The forefoot of a shoe is held on the skate by a lace drawn between two soft sides. This is the left one. Zero is the middle one of its three rivets; x runs forward, y outward from the skate's centreline.

The rivets are 4 mm, at x = -10, 0 and 10, all at y = 27, and clamp the piece up against a steel flange with a strip of 32 x 10 mm. Further out, at y = 38, the foot plate's rim hangs 1.2 mm below that flange, and the piece must pass under it. A bracket for the toe brake occupies the space forward of x = 17 and inward of y = 31.

Shoes are up to 90 mm wide and vary in height. The lace is flat, 5 mm wide, and crosses three times. A kick puts 33 N on this side. Outdoor use; 200,000 a year of this hand.

It has to follow shoes of many shapes, so I leave it flat and flexible: 2 mm plasticised PVC sheet, cut with a steel-rule die. The lace gives it its curve in use.

From the riveted foot the sheet dips under the plate's rim, then rises beside the shoe and bends in over it. The outline widens upward, from about 45 mm at the foot to about 60 mm at the lip, which spreads the lace's pull along the forefoot.

Three 7 mm eyelets pass the 5 mm lace, 18 mm apart. Their centres lie 8 mm from the lip, which leaves 4.5 mm of sheet. With 11 N on each, the two shear paths of 4.5 x 2 mm see about 0.6 MPa.

The foot has three 4.2 mm rivet holes and a notch that clears the brake's bracket, with its inner corner rounded to 4 mm so that it does not tear. The lip's corners are rounded to 5 mm.

The part in FreeCAD (millimetres):

```python
"""Left toe flap, a flat sheet drawn as the lace bends it.

The middle rivet, the brief's zero, is at x = 61 here; y = 0 is the skate's centreline and z = 0 the ground.
"""

import math

import FreeCAD as App
import Part
from FreeCAD import Vector

DECK = 83
PLATE_T = 1.5
UNDER = DECK - PLATE_T
PLATE_HALF = 38
NOSE_X = 81
RIVET_HOLE = 4.2
T = 2.5
BEND_R = 2
RAIL_W = 27.6
RAIL_PLAY = 0.4
WALL_Y = RAIL_W / 2 + RAIL_PLAY
HORN_X = (69, 106)
MOUNT_X = (78, HORN_X[1])
FLAP_T, FLAP_FOOT, FLAP_BENDS = 2, (WALL_Y + T + BEND_R, 32), ((2, -50, 1), (7, 113, 3.5), (26, 93, 24))
FLAP_EDGE = [(45, 70), (45, 92, 60), (39, 130), (101, 130), (103, 105, 40), (92, 80, 10), (89, 70)]  # its outline from the side
LIP_R, EYELET_D, EYELET_EDGE, EYELET_X = 5, 7, 8, (54, 72, 90)
FLAP_RIVETS = [(x, 27) for x in (51, 61, 71)]

ACROSS = Vector(NOSE_X + PLATE_HALF, 0, 0)


def nearest(shapes, point):
    """The face or edge whose centre is nearest to point."""
    return min(shapes, key=lambda s: s.CenterOfMass.distanceToPoint(point))


def prism(corners, reach=70):
    """A block along y through corners (x, z) or (x, z, radius)."""
    points = [Vector(c[0], -reach, c[1]) for c in corners]
    body = Part.Face(Part.makePolygon(points + points[:1])).extrude(Vector(0, 2 * reach, 0))
    for x, z, *radius in corners:
        if radius:
            body = body.makeFillet(radius[0], [nearest(body.Edges, Vector(x, 0, z))])
    return body


def flap_line():
    """The left flap's outer face in y and z."""
    y, z = FLAP_FOOT[1], UNDER - T - FLAP_T
    end = Vector(0, y, z)
    line = [Part.LineSegment(Vector(0, FLAP_FOOT[0], z), end).toShape()]
    heading = 0
    for radius, angle, straight in FLAP_BENDS:
        r = math.copysign(radius, angle)
        cy, cz = y - r * math.sin(heading), z + r * math.cos(heading)
        middle = heading + math.radians(angle) / 2
        heading += math.radians(angle)
        y, z = cy + r * math.sin(heading), cz - r * math.cos(heading)
        start, end = end, Vector(0, y, z)
        through = Vector(0, cy + r * math.sin(middle), cz - r * math.cos(middle))
        line.append(Part.Arc(start, through, end).toShape())
        y, z = y + straight * math.cos(heading), z + straight * math.sin(heading)
        start, end = end, Vector(0, y, z)
        line.append(Part.LineSegment(start, end).toShape())
    return line


def plate(edge, outline):
    """The sheet along one edge of the flap's line, thickened inward and square to itself."""
    skin = edge.extrude(ACROSS).common(outline).Faces[0]
    first, last = edge.FirstParameter, edge.LastParameter
    inward = Vector(1, 0, 0).cross(edge.tangentAt(first))
    if isinstance(edge.Curve, Part.Line):
        return skin.extrude(inward * FLAP_T)

    centre = edge.Curve.Center
    side = 1 if inward.dot(edge.valueAt(first) - centre) > 0 else -1

    def sunk(point, depth):
        radial = Vector(0, point.y - centre.y, point.z - centre.z)
        radial.normalize()
        return point + radial * (side * depth)

    # the whole bend, wider than the flap
    outer = [edge.valueAt(p) for p in (first, (first + last) / 2, last)]
    inner = [sunk(p, FLAP_T) for p in outer]
    section = Part.Wire(
        [
            edge,
            Part.LineSegment(outer[2], inner[2]).toShape(),
            Part.Arc(*inner).toShape(),
            Part.LineSegment(inner[0], outer[0]).toShape(),
        ]
    )
    bend = Part.Face(section).extrude(ACROSS)

    # what lies beyond the outline, cut off square to the skin
    waste = []
    count = 25
    for border in skin.Edges:
        if isinstance(border.Curve, Part.Line):
            continue
        points = border.discretize(Number=count)
        rims = []
        for depth in (-1, FLAP_T + 1):
            rim = Part.BSplineCurve()
            rim.interpolate(
                Points=[sunk(p, depth) for p in points],
                Parameters=[i / (count - 1) for i in range(count)],
            )
            rims.append(rim.toShape())
        xs = [p.x for p in points]
        if max(xs) - min(xs) < 1e-4:
            ends = [
                Part.LineSegment(sunk(p, -1), sunk(p, FLAP_T + 1)).toShape() for p in (points[-1], points[0])
            ]
            wall = Part.Face(Part.Wire([rims[0], ends[0], rims[1], ends[1]]))
        else:
            wall = Part.makeRuledSurface(rims[0], rims[1])
        away = 70 if xs[0] > skin.CenterOfMass.x else -70
        waste.append(wall.extrude(Vector(away, 0, 0)))
    return bend.cut(waste)


line = flap_line()
lip_end = line[-1].valueAt(line[-1].LastParameter)
along = line[-1].tangentAt(line[-1].LastParameter)
outward = Vector(0, along.z, -along.y)

outline = prism(FLAP_EDGE)
plates = [plate(edge, outline) for edge in line]
part = plates[0].fuse(plates[1:]).removeSplitter().Solids[0]

tip = nearest(part.Faces, lip_end + Vector(EYELET_X[1], 0, 0) - outward * (FLAP_T / 2))
part = part.makeFillet(LIP_R, [e for e in tip.Edges if abs(e.Vertexes[0].X - e.Vertexes[-1].X) < 0.1])

eyelets = [
    Part.makeCylinder(
        EYELET_D / 2,
        3 * FLAP_T,
        lip_end + Vector(x, 0, 0) - along * EYELET_EDGE - outward * (1.5 * FLAP_T),
        outward,
    )
    for x in EYELET_X
]
notch_x, notch_y = MOUNT_X[0] - 0.5, FLAP_FOOT[1] - 0.5
foot_z = UNDER - T - FLAP_T
notch = Part.makeBox(HORN_X[1] - notch_x, notch_y, FLAP_T, Vector(notch_x, 0, foot_z))
notch = notch.makeFillet(
    4, [nearest(notch.Edges, Vector(notch_x, notch_y, foot_z + FLAP_T / 2))]
)  # clears the toe brake's bracket
rivets = [Part.makeCylinder(RIVET_HOLE / 2, FLAP_T, Vector(x, y, foot_z)) for x, y in FLAP_RIVETS]

result = part.cut(eyelets + [notch] + rivets)
Part.show(result)
```
